An induction motor built into a spindle has 18 copper bars in its rotor. At each end of the rotor core, something must join all the bars electrically.

Requirements:
1. Bars: 5 mm round, evenly spaced on a circle of 58; they can be cut to suit.
2. Rotor core: 65.6 outside. The finished rotor is pushed through a stator bore of 66.6.
3. The shaft has a shoulder of 48 diameter against the core's end, which must stay clear.
4. Axial room: 20 from the core's end.
5. Four poles, 5.9 N m, up to 7,000 rpm.
6. The joints to the bars must conduct well and hold for the life of the motor.
7. 120 pieces a year.

The ring carries more current than any bar. With 18 bars and four poles it is 1 / (2 sin 20°) = 1.46 times a bar's. I make it 65.5 outside, 49 inside and 10 high, a section of 82 mm² against 19.6 for a bar. Its current density is then about a third of the bar's, and it adds little heat.

The outside stays just within the core, so the rotor still passes the stator. The inside clears the shaft's shoulder by 0.5 all round.

Eighteen through holes of 5.1 leave 0.05 round each bar, a gap that silver braze fills by itself. The walls beside the holes are 1.2 outside and 1.95 inside. At 7,000 rpm the hoop stress beside the holes is only about 10 MPa, even if the brazed bars carry none of it, so strength doesn't set the size.

Copper CuCr1Zr conducts roughly four fifths as well as pure copper. The ring is turned from tube, parted off and drilled in a jig.

CAD program (CadQuery, mm):

```python
"""Rotor end ring."""

import cadquery as cq

BARS = 18
BAR_HOLE = 5.1
BAR_CIRCLE = 58
END_RING = (65.5, 49, 10)

outer, inner, height = END_RING
end_ring = (
    cq.Workplane("XY")
    .circle(outer / 2)
    .circle(inner / 2)
    .extrude(height)
)

bar_holes = (
    cq.Workplane("XY")
    .polarArray(BAR_CIRCLE / 2, 0, 360, BARS)
    .circle(BAR_HOLE / 2)
    .extrude(height)
)

result = end_ring.cut(bar_holes)
```
